A Ø73.4 gear turns about the origin at z = 19.5 to 23.5. This part holds its worm, axis at x = -40, z = 21.5 along y, in two 4 x 9 x 4 bearings at y = -23.5 to -19.5 and 12.5 to 16.5. The worm is 8.6 mm across and goes in from the front, followed by a plug of M10 x 0.5, 6.8 long. The part must let the worm follow the gear by 0.1 mm, yet have no play along y under 28 N either way. A 4 mm coil spring pushes it toward the gear with 9.3 N at y = 22.5. One M4 screw at (-27.4, -41) fixes it to a floor at z = 15, against a pocket wall at x = -22. A housing wall from x = -51 to -46 rises to z = 27, and a platform turns at z = 28.5. From y = -32 to 19 the floor is sunk to z = 14, and the housing wall's inner face is cut back to x = -48.1. It also bears the scale's index mark, at y = 0. Quantity: 300 a year.

A pivot pin needs clearance, and the thrust would shift the worm by it at each reversal. So the screwed-down ear and the swinging part are one piece of 6061-T6, joined by a neck 0.8 thick and 13 high. The thrust puts 28/(0.8 × 13) = 2.7 MPa on it, and it bends easily sideways.

The neck is 28 mm from the mesh and 50.5 from the spring, so 9.3 N becomes 17 N at the teeth.

Both bearings sit in one 9 mm bore, reamed from the front after the bay for the gear is open. The worm's thread passes through it. A shoulder of Ø8.2 stops the rear bearing by its outer ring. The plug's thread is tapped 6 deep in a 1.5 mm wall.

The tail hangs 0.3 above the floor. A 0.8 mm lip covers the housing wall and carries the index line. The part is milled from bar, and the slit that frees the neck is sawn near the end.

The part in build123d (millimetres):

```python
"""Worm carrier."""

import math
from build123d import *

EDGE = 0.3  # edge breaks and lead-ins
CLEARANCE = {2: 2.3, 2.5: 2.9, 4: 4.5}
DRILL_POINT = 140
HALF = 46
LEFT = -51
HEIGHT = 28
CORNER_R = 2
FOOT = 15
GRID = 75  # pitch of the housing's mounting holes; the tail ends where the recess about one begins
RECESS_R = 6.5
RECESS = GRID / 2 - RECESS_R
WALL_X = -46
POCKET_R = 2.2
MODULE = 0.4
TEETH = 180
WORM_PD = 8  # a lead angle of 2.9 degrees locks itself, and the thread passes through its own bearings' bore
WHEEL_PD = MODULE * TEETH
WORM_X, WORM_Z = -(WHEEL_PD + WORM_PD) / 2, 21.5
SMALL_OD = 9
SMALL_W = 4
ABUTMENT_D, ABUTMENT_RELIEF = 8.2, 0.6  # the housing shoulder of a 684, which touches the outer ring alone
REAR_SHOULDER = 12.5
REAR_SEAT = REAR_SHOULDER + SMALL_W
PLUG_THREAD, PLUG_PITCH = 10, 0.5
PLUG_L = 6.8
TICK_DEPTH = 0.15
PIVOT = (-27.4, -41)
EAR_LEFT, EAR_RIGHT = -32.4, -22  # its right side seats on the pocket's wall
CARRIER_FRONT, LIP_Z = -30.5, 27.2
TAIL_RIGHT = -41.8
PIVOT_SINK_D, PIVOT_SEAT = 8, 23
NECK_T, NECK_SLIT, NECK_END = 0.8, 1, -25.5  # 6.6 N m a radian; 17 MPa from the whole swing, 3 from the worm's thrust
EAR_BACK, CARRIER_RIGHT = -32.5, EAR_LEFT + NECK_T
CARRIER_R, CARRIER_LEFT, HEEL_END = 37.2, -46.5, 25.6
BAY_L = 2 * REAR_SHOULDER  # the bore lies open to the wheel over this length
MESH_IN = 1.2  # the carrier is lowered this far out, and pushed into the wheel's throat
TAIL_LEFT, TAIL_Z = WALL_X + MESH_IN + 0.2, FOOT + EDGE  # the tail hangs clear of the floor
PLUG_TAP = 6  # the plug's thread stands 4.2 deep, and 4.45 with the narrowest bearings; the tap's lead takes 1
BORE_L, BORE_LEAD_IN = REAR_SEAT - CARRIER_FRONT - PLUG_L, (PLUG_THREAD - PLUG_PITCH - SMALL_OD) / 2  # one bore for both bearings
SPRING_Y, SPRING_Z, SPRING_FLOOR, SPRING_HOLE_D = 22.5, WORM_Z, -38.6, 4.2
INDEX_L = 5  # the line that the scale is read against


def point_length(d):
    return d / 2 / math.tan(math.radians(DRILL_POINT / 2))


def outline(corners):
    """A polygon through (x, y) or (x, y, corner radius)."""
    with BuildSketch(mode=Mode.PRIVATE) as sketch:
        Polygon(*[corner[:2] for corner in corners], align=None)
        for x, y, radius in (corner for corner in corners if len(corner) == 3):
            fillet(sketch.vertices().sort_by_distance((x, y, 0))[0], radius)
    face = sketch.sketch.face()
    return face if face.normal_at().Z > 0 else -face


def half_section(profile):
    """The half section of a round piece, from (diameter, z) corners."""
    return Face(Wire.make_polygon([(d / 2, 0, z) for d, z in profile]))


class SteppedHole(BasePartObject):
    """A hole with a lead-in, from (diameter, depth) steps; the last one may end in the drill's point."""

    def __init__(self, *steps, point=False, lead_in=EDGE):
        profile, above = [(0, 0), (steps[0][0] + 2 * lead_in, 0)], lead_in
        for d, depth in steps:
            profile += [(d, -above), (d, -depth)]
            above = depth
        profile.append((0, -above - point * point_length(steps[-1][0])))
        super().__init__(Solid.revolve(half_section(list(dict.fromkeys(profile))), 360, Axis.Z), mode=Mode.SUBTRACT)


def facing(at, normal):
    return Location(Plane(origin=at, z_dir=normal))


def groove(start, end):
    """What a 90 degree engraving point takes out between two places of its tip, in the plane y = 0."""
    rise = 2 * TICK_DEPTH
    ends = [Wire.make_polygon([(x, 0, z), (x + lean, rise, z + rise), (x + lean, -rise, z + rise)]) for (x, z), lean in ((start, -rise), (end, rise))]
    return Solid.make_loft(ends, ruled=True)


def carrier_plan():
    with BuildSketch(mode=Mode.PRIVATE) as plan:
        add(outline([(EAR_LEFT, -HALF, 0.5), (EAR_RIGHT, -HALF, 0.5), (EAR_RIGHT, EAR_BACK, 0.5), (CARRIER_RIGHT, EAR_BACK, POCKET_R), (CARRIER_RIGHT, HEEL_END, POCKET_R),
                     (TAIL_RIGHT, HEEL_END, POCKET_R), (TAIL_RIGHT, RECESS), (TAIL_LEFT, RECESS), (TAIL_LEFT, REAR_SEAT + TAIL_LEFT - CARRIER_LEFT, POCKET_R),
                     (CARRIER_LEFT, REAR_SEAT, 1), (CARRIER_LEFT, CARRIER_FRONT, 0.8), (EAR_LEFT, CARRIER_FRONT)]))
        Circle(CARRIER_R, mode=Mode.SUBTRACT)
        RectangleRounded(2 * CARRIER_R, BAY_L, POCKET_R, mode=Mode.SUBTRACT)
    return plan.sketch.face()


def lip_plan():
    return outline([(LEFT, CARRIER_FRONT), (WORM_X - 3, CARRIER_FRONT), (WORM_X - 3, RECESS), (LEFT, RECESS, CORNER_R)])


def index_line():
    return (LEFT - EDGE, HEIGHT - TICK_DEPTH), (LEFT + INDEX_L, HEIGHT - TICK_DEPTH)


with BuildPart() as carrier:
    extrude(Pos(Z=FOOT) * carrier_plan(), amount=HEIGHT - FOOT)
    extrude(Pos(Z=LIP_Z) * lip_plan(), amount=HEIGHT - LIP_Z)
    with Locations((WORM_X, REAR_SEAT, TAIL_Z)):
        Box(HALF, HALF, 1, align=(Align.CENTER, Align.MIN, Align.MAX), mode=Mode.SUBTRACT)
    with Locations((EAR_LEFT, CARRIER_FRONT, FOOT)):  # this slit frees the neck
        Box(NECK_SLIT, NECK_END - CARRIER_FRONT, HEIGHT, align=(Align.MAX, Align.MIN, Align.MIN), mode=Mode.SUBTRACT)
    with Locations((*PIVOT, HEIGHT)):
        SteppedHole((PIVOT_SINK_D, HEIGHT - PIVOT_SEAT), (CLEARANCE[4], HEIGHT - FOOT), lead_in=0.15)
    with Locations(facing((WORM_X, CARRIER_FRONT, WORM_Z), (0, -1, 0))):
        SteppedHole((PLUG_THREAD, PLUG_TAP), (PLUG_THREAD - PLUG_PITCH, PLUG_L))
        with Locations((0, 0, -PLUG_L)):
            SteppedHole((SMALL_OD, BORE_L), (ABUTMENT_D, BORE_L + ABUTMENT_RELIEF), lead_in=BORE_LEAD_IN)
    with Locations(facing((TAIL_LEFT, SPRING_Y, SPRING_Z), (-1, 0, 0))):
        SteppedHole((SPRING_HOLE_D, SPRING_FLOOR - TAIL_LEFT), point=True)
    add(groove(*index_line()), mode=Mode.SUBTRACT)

result = carrier.part
```
